- Closes the front or rear of an indoor, floor-standing 460 V transformer and forms the lower side of its air outlet. An electrician takes the front one off with hand tools.
- Datum: floor, centreline, and the outer faces of the side panels' flanges, on which it lies.
- Flanges: inner edges 443.5 mm apart; M6 nuts at ±243 mm, 145, 390 and 635 mm high. Their screws have serrated flanges, 14.2 mm across, that bite through the powder and earth the cover.
- Screw heads 14.2 mm across, at ±243 mm and 86 mm high, stay accessible.
- The bottom screen's rim closes the case below the cover, which must lap it. It stands 2.4 mm behind the flange faces and reaches 112 mm.
- Outlet: the lid's skirt ends 771 mm up. A grille rim hangs 107.5 mm behind the flange faces, from 756 to 768 mm.
- Pockets close the outlet's ends. They are 432.5 mm apart up to a sloping cut, and 446 mm above it. The cut lies 3 mm below a 45° plane that rises inward from 665 mm.
- Vertical drips must not reach the live taps behind.
- 800 a year.

The cover has to shut off live taps, yet let warm air out above them. It is 1.5 mm DC01 sheet, laser cut, folded once and powder coated; 800 a year would not repay a press tool.

The panel is 510 mm wide and laps each flange by 33 mm. Its lower edge, at 100 mm, clears the screw heads below by 7 mm and laps the bottom screen's rim by 12 mm. The 8 mm holes give each M6 screw 1 mm of play all round.

The top leans inward at 45° as a 146 mm lip, so drips that land on it run back out. It stops 4 mm short of the grille rim and almost level with the lid's skirt. At 440 mm wide, it passes between the flanges and leaves 3 mm to each pocket. Its bend starts just above the panel's shoulders, at 663 mm, so the fold needs no relief notches.

The cover is symmetrical, so one part serves front and rear.

CAD program (CadQuery, mm):

```python
"""Cover."""

import math
import cadquery as cq

SKIN_T = 1.5  # sheet thickness, and the inside radius of the fold
CORNER_R, SMALL_R = 3, 2  # free corners of the lip and of the panel
COVER_W, COVER_BOTTOM, COVER_TOP = 510, 100, 663
LIP_W, LIP_Z, LIP_ANGLE = 440, 665, 45
LIP_LENGTH = 146  # it ends level with the lid's skirt
SCREW_X = 243
COVER_SCREW_Z = (145, 390, 635)
SCREW_HOLE = 8


def make_cover():
    """Origin at floor level in the plane of the inner face; the vent lip leans to +y."""
    slope = math.radians(LIP_ANGLE)
    lip_end = (LIP_LENGTH * math.cos(slope), LIP_Z + LIP_LENGTH * math.sin(slope))
    outer_end = (lip_end[0] - SKIN_T * math.sin(slope), lip_end[1] + SKIN_T * math.cos(slope))
    outer_bend = (-SKIN_T, LIP_Z + SKIN_T * math.tan(slope / 2))

    plate = (
        cq.Workplane("XZ")
        .center(0, (COVER_BOTTOM + COVER_TOP) / 2)
        .rect(COVER_W, COVER_TOP - COVER_BOTTOM)
        .extrude(SKIN_T)
        .edges("|Y")
        .fillet(SMALL_R)
    )
    screw_holes = (
        cq.Workplane("XZ")
        .pushPoints([(s * SCREW_X, z) for s in (-1, 1) for z in COVER_SCREW_Z])
        .circle(SCREW_HOLE / 2)
        .extrude(SKIN_T)
    )
    lip = (
        cq.Workplane("YZ")
        .polyline([(0, COVER_TOP), (0, LIP_Z), lip_end, outer_end, outer_bend, (-SKIN_T, COVER_TOP)])
        .close()
        .extrude(LIP_W / 2, both=True)
    )
    lip = lip.edges(cq.selectors.NearestToPointSelector((0, 0, LIP_Z))).fillet(SKIN_T)
    lip = lip.edges(cq.selectors.NearestToPointSelector((0, *outer_bend))).fillet(2 * SKIN_T)
    lip = lip.faces(">Z").edges("not |X").fillet(CORNER_R)

    return plate.cut(screw_holes).union(lip)


result = make_cover()
```
